The core of a leg cycle's pedal turns freely on a spindle and carries a foot tray and a hinged calf support. Required: 40 a year.

Datum: spindle axis at the pedal's middle; x toward the heel, z up.

- Spindle: two 12 x 24 x 6 mm bearings, outer faces 36.5 mm either side of the middle, each stopped from moving inward. A push-in cap closes a 24 mm bore at the outer end.
- Foot tray: flat underside at z = 15, held by four M4 screws at x = ±20, y = ±28. A wall under its heel bears on the body at x = 35, with three M5 screws at y = -30, 0 and 30, z = -5.
- Calf support: swings about x = 22, z = -14 on an M6 through bolt. Its legs are 113 mm apart inside. Between each leg and the body lies a 6 mm pair of serrated plates, 24 mm across, with two 4 mm pins 16 mm apart and 3.8 mm long. The line through the two pins leans 6° from upright, its top toward the heel.
- Loads: 500 N down on the tray; 24.5 N m through each serrated pair.
- Sweat and cleaning.

Everything on the pedal meets in this piece, and the serrated plates load small pins hard. Each pair's 24.5 N m puts 24.5 / 0.016 = 1.5 kN on a pin. Over 4 x 3.8 mm that is about 100 MPa, which 6061-T6 carries and a printed plastic would not.

The body is milled and 101 mm wide, which leaves exactly 6 mm for the plates at each side. Its end view wraps the work closely: a 16 mm radius round the spindle, 13 mm round the calf pivot, and flat top and back faces for the tray.

One 23.98 mm bore runs right through, so both bearing seats can be reamed in one pass and stay in line. A circlip groove 20 mm in from each end stops each bearing. The outer end of the same bore takes the cap.

The M4 threads are 10 mm deep and the M5 threads 13 mm. Black anodising, with the fits masked, resists sweat.

The model, in CadQuery:

```python
"""Pedal body."""

import math
import cadquery as cq

SIDES = (-1, 1)
CLEAR = {3: 3.4, 4: 4.5, 5: 5.5, 6: 6.6}  # ISO 273 clearance holes
LEAD_IN = 0.5
PRESS = 0.02  # N7 seats of the bearings' outer rings, and tight holes for the serrated plates' pins
PEDAL_BEARING = (12, 15.8, 24, 6)
BODY_W, BODY_TOP, BODY_HALF, BODY_FLANGE, BODY_R, LUG_R = 101, 15, 27, 8, 16, 13
BODY_SCREWS, BODY_TAP = (40, 56), 10
CIRCLIP_AT = 20
CIRCLIP_GROOVE = 25.2
CIRCLIP_SLOT = 1.3
PIVOT = (22, -14)
BODY_BACK = PIVOT[0] + LUG_R
APRON_Z = -5
APRON_PITCH = 30
APRON_TAP = 13
ROSETTE_PIN = 4
ROSETTE_PINS = [(0, -8), (0, 8)]
ROSETTE_HOLE = 6
SHIN_SLOPE = 84


def sin(degrees):
    return math.sin(math.radians(degrees))


def cos(degrees):
    return math.cos(math.radians(degrees))


def facing(side, y, x=0, z=0, tilt=0):
    """A workplane y from the middle plane, whose normal points outward on that side."""
    return cq.Workplane(cq.Plane(origin=(x, side * y, z), xDir=(cos(tilt), 0, -sin(tilt)), normal=(0, side, 0)))


def runs(pins):
    """The heading of each straight between pins (x, y, radius)."""
    found = []
    for (x0, y0, r0), (x1, y1, r1) in zip(pins, pins[1:]):
        far = math.hypot(x1 - x0, y1 - y0)
        found.append(math.degrees(math.atan2(y1 - y0, x1 - x0) + math.asin((r0 - r1) / far)))
    return found


def rim(pin, heading):
    return pin[0] + pin[2] * sin(heading), pin[1] - pin[2] * cos(heading)


BODY_HOLES = [(a * BODY_SCREWS[0] / 2, b * BODY_SCREWS[1] / 2) for a in SIDES for b in SIDES]
APRON_HOLES = [(k * APRON_PITCH, APRON_Z) for k in (-1, 0, 1)]


def body_outline():
    """The pedal body's end view, as (x, z)."""
    pins = [(-BODY_HALF, BODY_TOP - BODY_FLANGE, 0), (0, 0, BODY_R), (*PIVOT, LUG_R), (BODY_BACK, BODY_TOP, 0)]
    headings = runs(pins)
    outline = cq.Workplane("XZ").moveTo(*pins[0][:2])
    for pin, before, after in zip(pins[1:], headings, headings[1:]):
        middle = before + (after - before) % 360 / 2
        outline = outline.lineTo(*rim(pin, before)).threePointArc(rim(pin, middle), rim(pin, after))
    return outline.lineTo(*pins[-1][:2]).lineTo(-BODY_HALF, BODY_TOP).close()


body = body_outline().extrude(BODY_W / 2, both=True)
for side in SIDES:
    body = (
        body.copyWorkplane(facing(side, BODY_W / 2))
        .cskHole(PEDAL_BEARING[2] - PRESS, PEDAL_BEARING[2] + 2 * LEAD_IN, 90)
        .copyWorkplane(facing(side, BODY_W / 2 - CIRCLIP_AT))
        .circle(CIRCLIP_GROOVE / 2)
        .cutBlind(-CIRCLIP_SLOT)
    )
    rosette = facing(side, BODY_W / 2, *PIVOT, tilt=90 - SHIN_SLOPE)
    body = (
        body.copyWorkplane(rosette)
        .hole(CLEAR[6])
        .copyWorkplane(rosette)
        .pushPoints(ROSETTE_PINS)
        .hole(ROSETTE_PIN - PRESS, ROSETTE_HOLE)
    )
body = (
    body.copyWorkplane(cq.Workplane("XY", origin=(0, 0, BODY_TOP)))
    .pushPoints(BODY_HOLES)
    .hole(4, BODY_TAP)  # M4
    .copyWorkplane(cq.Workplane("YZ", origin=(BODY_BACK, 0, 0)))
    .pushPoints(APRON_HOLES)
    .hole(5, APRON_TAP)  # M5
)

result = body
```
